- Lower half of a drone's slide-in battery case; the user pulls the pack out rearward by hand.
- Datum: centre of the pack's underside, y toward the plug, z up.
- Bay: 49.8 mm wide, 33 mm high, from y = -98 (door) to y = 75.1 (stops).
- Cells: three, 44 x 132 x 8.6 mm, stacked flat, y = -72 to 60. A protection board, 32 mm wide, fills y = 60 to 63.6.
- Plug, for 90 A: 22 x 9 x 9 mm, face at y = 75, z = 9.5 to 18.5. Plugging in pushes it rearward. Pulling the pack out draws it forward, and its flange, 26 mm wide at y = 72 to 73.5, then bears on the front wall from inside. Its leads leave rearward, all above z = 11.5.
- Lid: meets this part at z = 18.5 on an outline of 49 x 150 mm, corner radius 2.5. Its tongue is 1.2 mm deep, with its outside 0.63 mm in from the outline.
- The pack weighs 380 g and sees 10 g bumps, 37 N.
- V-0 flame rating; gas from a failed cell must get out.
- 100,000 a year.

The flame rating picks the plastic: a V-0 grade of PC-ABS, which is also tough enough for drops. It's moulded as an open tray that parts at the rim.

The cells leave little width, so the side walls are 1.2 mm and the floor 1.4 mm. A step 1.2 mm deep inside the rim takes the lid's tongue for welding.

For pulling, a loop reaches 22 mm behind the case, to y = -97, just short of the door. It's 3 mm thick with a finger opening about 13 mm deep, and two gussets below carry the pull into the rear wall. In a bump the loop also bears on the door.

The plug rests on two ribs at z = 9.5. A third rib stands behind it, 0.12 mm away at the plug's lower edge and 0.14 mm at the rib's top, to take the push of plugging in, which would otherwise reach the protection board. A 90 A plug takes some 30 N. The rib is 1.65 mm thick and is pushed 8.1 mm above the floor, so at 55 MPa a width of 4 mm, which would fit between the leads, would give way at 55 x 4 x 1.65² / 6 / 8.1 = 12 N. It's therefore as wide as the plug, 22 mm, and bears 55 x 22 x 1.65² / 6 / 8.1 = 68 N even without the two ribs under the plug, which it joins. It ends at z = 11, below the leads. The push comes in at the plug's middle, 4.5 mm above its lower edge; the lid's edge, which lies on the plug's front end, keeps it from tipping back. Two slots of 1.6 x 8 mm in the floor, ahead of the cells, let gas out.

The model, in CadQuery:

```python
"""Battery base. z = 0 is the pack's underside; the handle is at the rear."""

import math
import cadquery as cq

DRAFT = 2
ROOT = 0.5
PACK = (49, 150, 32)
PACK_SEAM = 18.5
PACK_WALL = 1.2
HANDLE = 22
PLUG = (22, 9, 9)


def tan(degrees):
    return math.tan(math.radians(degrees))


def slab(x, y, z, draft=0, blend=0):
    """A block between two x, two y and two z; with draft it narrows toward the second z."""
    height = z[1] - z[0]

    def section(inset):
        sketch = cq.Sketch().rect(x[1] - x[0] - 2 * inset, y[1] - y[0] - 2 * inset)
        return sketch.vertices().fillet(blend - inset).reset() if blend else sketch

    end = section(abs(height) * tan(draft)).moved(cq.Location((0, 0, height)))
    return (
        cq.Workplane("XY", origin=(sum(x) / 2, sum(y) / 2, z[0]))
        .placeSketch(section(0), end)
        .loft(ruled=True)
    )


def tongue(near, far, near_blend, far_blend, inset=0):
    """The handle's tapering outline, from its near corner (x, y) to its far one, and so far in. A blend is an arc that starts so far from its corner."""
    (x0, y0), (x1, y1) = near, far
    slope = (x0 - x1) / (y0 - y1)
    lean = math.atan(slope)
    inward = inset / math.cos(lean)
    x0, y0 = x0 - inset * slope - inward, y0 - inset
    x1, y1 = x1 + inset * slope - inward, y1 + inset
    far_blend = min(far_blend, 0.46 * math.hypot(x0 - x1, y0 - y1))
    sketch = (
        cq.Sketch()
        .polygon([(x0, y0), (-x0, y0), (-x1, y1), (x1, y1), (x0, y0)])
        .vertices("<Y")
        .fillet(far_blend / math.tan(math.pi / 4 - lean / 2))
        .reset()
    )
    if near_blend:
        sketch = sketch.vertices(">Y").fillet(near_blend / math.tan(math.pi / 4 + lean / 2)).reset()
    return sketch


PACK_FLOOR = PACK_WALL + 0.2
PACK_STEP = 1.2
PACK_COVE = 0.6


def pack_rim(inward, start, end):
    """The case's outline, so far in, for the step in which base and lid are welded."""
    x, y = PACK[0] / 2 - inward, PACK[1] / 2 - inward
    return slab((-x, x), (-y, y), (start, end), blend=2.5 - inward)


x, y = PACK[0] / 2, PACK[1] / 2

base = slab((-x, x), (-y, y), (PACK_SEAM, 0), 1, 2.5)
base = base.faces("<Z").edges().fillet(PACK_WALL + PACK_COVE)

# handle
near, far = (x - 2, -y + 1), (x - 4, -y - HANDLE)
handle = (
    cq.Workplane("XY", origin=(0, 0, PACK_SEAM))
    .placeSketch(
        tongue(near, far, 0, 12),
        tongue(near, far, 0, 12, 3 * tan(DRAFT)).moved(cq.Location((0, 0, -3))),
    )
    .loft(ruled=True)
)
grip = (
    cq.Workplane("XY", origin=(0, 0, PACK_SEAM - 4))
    .placeSketch(tongue((x - 7.5, -y - 4), (x - 9, 5 - y - HANDLE), 2, 5.5))
    .extrude(5)
)
base = base.union(handle).cut(grip)

# under the handle
gusset = (
    cq.Workplane("YZ")
    .polyline([(0.7 - y, PACK_SEAM - 2.5), (-y - 12, PACK_SEAM - 2.5), (0.7 - y, PACK_SEAM - 11)])
    .close()
    .extrude(x)
    .intersect(slab((x - 5.6, x - 4.3), (-y - 20, 0), (PACK_SEAM - 2, PACK_SEAM - 12), 0.6))
)
base = base.union(gusset).union(gusset.mirror("YZ"))


def at_root(edge):
    """Whether handle or gusset meets the case's rear wall here, or a gusset's side the handle."""
    at = edge.Center()
    if not PACK_SEAM - 11.5 < at.z < PACK_SEAM - 1:
        return False
    under = at.z > PACK_SEAM - 3.1
    on_wall = abs(at.y + y) < 0.3 and abs(at.x) < (x - 1.5 if under else x - 3.5)
    beside_gusset = under and x - 6.5 < abs(at.x) < x - 4 and -y - 7 < at.y < -y - 1
    return on_wall or beside_gusset


base = base.edges().filter(at_root).fillet(ROOT)

room = slab(
    (PACK_WALL - x, x - PACK_WALL), (PACK_WALL - y, y - PACK_WALL), (PACK_SEAM + 0.01, PACK_FLOOR), 1, 1.3
)
# ribs under the plug
for s in (1, -1):
    room = room.cut(
        slab((s * 8 - 0.75, s * 8 + 0.75), (y - PLUG[1] - 1, y - 0.8), (1, PACK_SEAM - PLUG[2]), 0.5)
    )
# and behind it, below its leads
room = room.cut(
    slab(
        (-PLUG[0] / 2, PLUG[0] / 2),
        (y - PLUG[1] - 1.7, y - PLUG[1] - 0.05),
        (1, PACK_SEAM - PLUG[2] + 1.5),
        0.5,
    )
)


def in_cove(edge):
    """Whether this edge lies round the floor, or upright at the end of a rib."""
    at = edge.Center()
    return at.z < PACK_FLOOR + 0.1 or (
        abs(at.x) < 9 and at.y > y - PLUG[1] - 1 and at.z < PACK_SEAM - PLUG[2] - 1
    )


room = room.edges().filter(in_cove).fillet(PACK_COVE)
base = base.cut(room)

base = base.cut(
    slab(
        (-PLUG[0] / 2 - 0.1, PLUG[0] / 2 + 0.1), (y - 3, y + 1), (PACK_SEAM - PLUG[2], PACK_SEAM + 1), -3
    )
)
base = base.cut(pack_rim(PACK_WALL / 2, PACK_SEAM + 0.01, PACK_SEAM - PACK_STEP))

# vents
vent = slab((17, 18.6), (y - 13, y - 5), (-1, PACK_FLOOR + 1), blend=0.7)
base = base.cut(vent).cut(vent.mirror("YZ"))

result = base
```
